Please design the plate that closes the cable end of a round gauge and carries its connector. Origin is the gauge's axis, y up.

It lies in a rebate of the plastic housing: wall at radius 29.6, floor outside radius 28.4. A retaining lip is 1.46 mm above that floor, with a 0.25 mm adhesive film between. Two keys, 2 mm wide, reach in to radius 28.7 at 0° and 180° and must stop it turning.

The DA-15 plug is centred at y = -10.2. Its shroud is 9.2 mm high and, measured to sharp corners, 26.9 mm wide at the top; the sides stand at 80° and the corners are rounded to 2.6 mm. 4-40 jack posts at x = ±16.65 clamp it from in front. Pushing the cable on gives 50 N inward.

A trimming tool up to 2.5 mm thick must reach the user's zero at (0, 15.3) and four works adjusters at (9, 15.3), (-10, 15.3), (19, 4) and (-21, 4). 10,000 a year.

Rebate and lip leave 1.21 mm under the film, so that is the thickness. 5052-H32 aluminium needs no paint and blanks cleanly; all holes and the outline come in one stroke.

The plate is 59 mm across, 0.1 mm clear of the rebate's wall. Two notches, 2.4 mm wide and 1 mm deep, take the keys with 0.2 mm of play.

The D-shaped opening clears the shroud by 0.2 to 0.25 mm. Beside it are 3.2 mm holes for the jack posts, and the webs between are about 2.1 mm, wider than the sheet is thick. The zero hole is 4 mm, easy to find with a tool; the four others are 3 mm.

The 50 N enters at the two posts, each about 11 mm from the plate's edge, so the moment is about 275 N mm. Counting only 14 mm of plate above the opening and 14 mm below it, the stress is about 40 MPa, far below yield.

The part in FreeCAD (millimetres):

```python
"""Face plate. It carries the plug, and leads the cable's forces into the housing."""

import math
import FreeCAD as App
import Part
from FreeCAD import Vector

LAP_PLAY = 0.2
KEY_W = 2
KEY_R = 28.7
PLATE_D = 59
PLATE_T = 1.21
PLATE_PLAY = 0.25
ZERO_Y, ZERO_HOLE = 15.3, 4
TRIM_HOLE, TRIMS = 3, {"span": (9, ZERO_Y), "linearity": (-10, ZERO_Y), "coarse zero": (19, 4), "zero drift": (-21, 4)}  # under the overlay
PLUG_Y = -10.2
PLUG_W = 26.1
PLUG_H = 9.2
POST_PITCH = 33.3
POSTS = [(-POST_PITCH / 2, 0), (POST_PITCH / 2, 0)]
POST_HOLE = 3.2


def round_corners(prism, radius):
    """Fillet the upright edges of a prism as thick as the plate."""
    edges = [e for e in prism.Edges if e.BoundBox.ZLength > PLATE_T / 2]
    return prism.makeFillet(radius, edges)


def d_shape(grow=0):
    """Outline of the plug's shroud, its wide side up, as thick as the plate."""
    top = (PLUG_W + 2 * grow + 0.8) / 2
    h = PLUG_H + 2 * grow
    bottom = top - h / math.tan(math.radians(80))
    points = [
        Vector(-bottom, -h / 2, 0),
        Vector(bottom, -h / 2, 0),
        Vector(top, h / 2, 0),
        Vector(-top, h / 2, 0),
    ]
    face = Part.Face(Part.makePolygon(points + points[:1]))
    return round_corners(face.extrude(Vector(0, 0, PLATE_T)), 2.6 + grow)


def hole(d, x, y):
    """Round hole through the plate."""
    return Part.makeCylinder(d / 2, PLATE_T, Vector(x, y, 0))


key_l = PLATE_D - 2 * (KEY_R - LAP_PLAY)
key_w = KEY_W + 2 * LAP_PLAY

cuts = []
for x in (-PLATE_D / 2, PLATE_D / 2):
    slot = Part.makeBox(key_l, key_w, PLATE_T, Vector(x - key_l / 2, -key_w / 2, 0))
    cuts.append(round_corners(slot, 0.4))
cuts.append(hole(ZERO_HOLE, 0, ZERO_Y))
cuts += [hole(TRIM_HOLE, x, y) for x, y in TRIMS.values()]
cuts.append(d_shape(PLATE_PLAY).translated(Vector(0, PLUG_Y, 0)))
cuts += [hole(POST_HOLE, x, PLUG_Y + y) for x, y in POSTS]

plate = Part.makeCylinder(PLATE_D / 2, PLATE_T).cut(cuts)

result = plate
Part.show(result)
```
